The wheels of a spraying drone turn freely, each on its own fixed axle, which is put in from the wheel's outer side.

Distances run inward from the outer bearing's outer face:

- 0 to 40 mm: wheel hub, with a 10 × 26 × 8 ball bearing at each end and a spacer between. The inner rings are about 15 mm across.
- 40 to 94 mm: a spacer sleeve, 10.2 mm bore, which enters the leg's foot at 56 mm.
- 94 to 96 mm: a washer, then an M10 lock nut 11.4 mm high.
- Tightening must clamp the inner rings and leave the outer ones free.
- Landing load: 690 N at the wheel's middle, 20 mm in.
- Mud, spray and washing; removable with spanners.
- 400 a year.

The worst place is where the sleeve enters the foot, 36 mm from the wheel's middle. There 690 N gives 24.8 N m, and a 10 mm shaft sees about 250 MPa. That is too near the limit for aluminium, so the axle is C45 steel, and the sleeve round it takes a share. Zinc plate with a yellow passivation keeps rust off.

It is turned from 17 mm hexagon bar, which leaves a head for a spanner without further milling. Under the head a collar, 14 mm across and 1 mm high, presses on the bearing's inner ring and holds the head off the outer one.

The shaft is 9.98 mm once plated, so the bearings slide on by hand. For 8 µm of zinc it is turned 0.016 mm smaller. At 110 mm it ends 2.6 mm past the nut. The M10 thread takes the last 16.5 mm, behind a 7.8 mm relief groove that lies inside the sleeve's end, where there is little bending.

The model, in build123d:

```python
"""Axle. The outer bearing's outer face lies on z = 0, and inward is -z."""

from build123d import *

AXLE_D, AXLE_HEAD, AXLE_HEAD_H, AXLE_L, AXLE_THREAD_L, SPACER_D = 10, 17, 6, 110, 19, 14


def half_section(points, rounds=(), plane=Plane.XZ):
    """A closed outline to revolve or extrude; rounds: (index of a corner, radius)."""
    with BuildSketch(plane) as section:
        with BuildLine():
            Polyline(*points, close=True)
        make_face()
        for k, radius in rounds:
            fillet(section.vertices().sort_by_distance((*points[k], 0))[0], radius)
    return section.sketch


def turned(profile, bore=0):
    """A piece for the lathe: its outside from end to end, round a plain bore."""
    with BuildPart() as piece:
        revolve(half_section([(bore / 2, profile[0][1]), *profile, (bore / 2, profile[-1][1])]), Axis.Z)
    return piece.part


AXLE_COLLAR, AXLE_PLAY = 1, 0.02
AXLE_PROFILE = [(AXLE_D / 2 - 1, -AXLE_L), (AXLE_D / 2, 1 - AXLE_L), (AXLE_D / 2, AXLE_THREAD_L - AXLE_L - 2.5), (3.9, AXLE_THREAD_L - AXLE_L - 2.5),
                (3.9, AXLE_THREAD_L - AXLE_L),
                ((AXLE_D - AXLE_PLAY) / 2, AXLE_THREAD_L - AXLE_L), ((AXLE_D - AXLE_PLAY) / 2, 0), (SPACER_D / 2, 0),
                (SPACER_D / 2, AXLE_COLLAR)]  # M10 at the tip

with BuildPart() as axle:
    add(turned(AXLE_PROFILE))
    with BuildSketch(Plane.XY.offset(AXLE_COLLAR)):
        RegularPolygon(AXLE_HEAD / 2, 6, major_radius=False)
    extrude(amount=AXLE_HEAD_H)

result = axle.part
```
